A toy robot is switched on by a round key in its belt buckle. Design that key. Heights are from the top of the switch's plunger, at rest.

- The switch below has a Ø3.5 plunger, clicks at 1.6 N and travels 0.3 mm. Its 6 × 6 body lies 0.8 below the plunger's top.
- The key comes out through a Ø8.4 hole in the chest wall. The wall's inner face round the hole is at 2.2.
- The buckle's outer face is at 6.5, with a Ø8.5 hole.
- Behind the wall, Ø13 is free.
- A child's finger must find the key, and it must still stand proud when pressed.
- It must not press the switch by itself, nor come out forwards.
- It has to match a silver belt.
- 100,000 a year.

The key has to float between switch and wall, so its heights matter most. I mould it in ABS and spray it silver like the belt.

The cap is Ø8, which leaves 0.2 a side in the chest hole. It ends at 7.2: 0.7 proud of the buckle at rest and 0.4 when pressed. Its top edge is rounded by 0.6 for the finger.

A Ø10.4 flange, 1 mm thick, laps the hole by about 1 mm all round and keeps the key in. Its upper face is at 1.9 and the wall at 2.2, so 0.3 of play remains and the wall never pushes the key onto the switch.

The cap is hollow, with about 1.1 of wall and 1.3 of top, because a solid one would sink under the paint. A Ø1.8 stem in the middle stands on the plunger. It reaches 0.9 below the flange, so the flange stays clear of the switch body through the whole travel.

CAD program (FreeCAD, mm):

```python
"""Power button."""

import math
import FreeCAD as App
import Part
from FreeCAD import Vector

DRAFT = 1.5
CORE_DRAFT = 0.6
POWER_D = 8


def tan(degrees):
    return math.tan(math.radians(degrees))


def post(at, d, z0, z1, angle=-CORE_DRAFT):
    """A round boss or hole, d across at z0: it widens toward z1, or narrows if the angle is positive."""
    length = abs(z1 - z0)
    return Part.makeCone(d / 2, d / 2 - length * tan(angle), length, Vector(at[0], at[1], z0), Vector(0, 0, z1 - z0))


BUTTON_FLANGE = 1.9
top = 7.2

key = post((0, 0), POWER_D, BUTTON_FLANGE, top, 1)
key = key.makeFillet(0.6, [e for e in key.Edges if abs(e.CenterOfMass.z - top) < 1e-4])
flange = post((0, 0), POWER_D + 2 * 1.2, BUTTON_FLANGE - 1, BUTTON_FLANGE, DRAFT)
key = key.fuse(flange).removeSplitter()
key = key.cut(post((0, 0), POWER_D - 2 * 1.1, 0, top - 1.3, 1))
key = key.fuse(post((0, 0), 1.8, 0, top - 1.2)).removeSplitter()

result = key
Part.show(result)
```
